The frame round a touch screen on a warehouse cart is what people grab first. It surrounds the glass, seals it and covers the front rim of a plastic housing, 276 × 200 mm with 14 mm corners and a 3 mm wall. Measure from the middle of the housing's lower edge. The glass is 258 × 160 × 2 mm with 7 mm corners, its centre 112 mm up, and must lie flush with the frame's front. Behind it the screen's body is 246 × 148 mm. A foam gasket, 1.5 mm thick and pressed to 1 mm, goes behind the glass's edge. The screen is pulled backward from inside, and only that holds the frame on the housing. It may be pulled or shoved with 150 N. Make 200 a year, for dry indoor use.

The glass has to press the frame onto the housing, so the frame needs a ledge behind the glass. I start from 5 mm 5052 sheet. Laser cutting gives the outline and the window, and milling gives the recess and the rounded edge. At 200 a year that needs no tool, and metal stands being grabbed.

The recess is 3 mm deep: 2 mm of glass and 1 mm of pressed gasket bring the glass flush. It is 1 mm larger than the glass all round. The ledge that remains is 2 mm thick and laps the glass by 5.5 mm, while the 247 × 149 mm window clears the screen's body by 0.5 mm.

The outline matches the housing. That leaves 7 mm of frame above the recess, 8 mm at the sides and 31 mm below. The front edge is rounded to 3 mm for the hands. There are no screw holes in the face.

The recess is that wide because of a sideways shove. Friction at the foam and the rim can't be relied on to hold 150 N, and with only 0.3 mm round the glass, the sliding frame would bear on the glass's bare edge, 0.2 mm before the window reaches the screen's body. With 1 mm the body takes the shove at 0.5 mm, and the glass keeps 0.5 mm of air. If the frame slides sideways and up at once, it moves 0.7 mm toward the glass's corner and still leaves 0.3 mm there; a recess 0.8 mm larger would leave 0.1 mm.

The model, in FreeCAD:

```python
"""Bezel."""

import FreeCAD as App
import Part
from FreeCAD import Vector
from math import sqrt

GLASS_PLAY = 1  # more than the window's 0.5 round the screen's body, which takes a sideways shove
HEAD_W = 276
HEAD_H = 200
HEAD_R = 14
BEZEL_T = 5
BEZEL_ROUND = 3
GLASS_W = 258
GLASS_H = 160
GLASS_R = 7
GLASS_T = 2
GLASS_UP = 112
GLASS_LAP = 6
GASKET_FITTED = 1


def rounded_rectangle(width, height, radius, up):
    x, y = width / 2, height / 2
    a, b = x - radius, y - radius
    d = radius / sqrt(2)
    edges = [
        Part.LineSegment(Vector(-a, -y, 0), Vector(a, -y, 0)).toShape(),
        Part.Arc(Vector(a, -y, 0), Vector(a + d, -b - d, 0), Vector(x, -b, 0)).toShape(),
        Part.LineSegment(Vector(x, -b, 0), Vector(x, b, 0)).toShape(),
        Part.Arc(Vector(x, b, 0), Vector(a + d, b + d, 0), Vector(a, y, 0)).toShape(),
        Part.LineSegment(Vector(a, y, 0), Vector(-a, y, 0)).toShape(),
        Part.Arc(Vector(-a, y, 0), Vector(-a - d, b + d, 0), Vector(-x, b, 0)).toShape(),
        Part.LineSegment(Vector(-x, b, 0), Vector(-x, -b, 0)).toShape(),
        Part.Arc(Vector(-x, -b, 0), Vector(-a - d, -b - d, 0), Vector(-a, -y, 0)).toShape(),
    ]
    return Part.Face(Part.Wire(edges)).translated(Vector(0, up, 0))


def head_outline(inset=0.0):
    return rounded_rectangle(HEAD_W - 2 * inset, HEAD_H - 2 * inset, HEAD_R - inset, HEAD_H / 2)


def glass_outline(grow):
    return rounded_rectangle(GLASS_W + 2 * grow, GLASS_H + 2 * grow, max(GLASS_R + grow, 2), GLASS_UP)


def make_bezel_blank():
    blank = head_outline().extrude(Vector(0, 0, -BEZEL_T))
    window = glass_outline(0.5 - GLASS_LAP).extrude(Vector(0, 0, -BEZEL_T))
    return blank.cut(window)


bezel = make_bezel_blank()
front = max(bezel.Faces, key=lambda f: f.CenterOfMass.z)
bezel = bezel.makeFillet(BEZEL_ROUND, front.OuterWire.Edges)
bezel = bezel.cut(glass_outline(GLASS_PLAY).extrude(Vector(0, 0, -GLASS_T - GASKET_FITTED)))

result = bezel
Part.show(result)
```
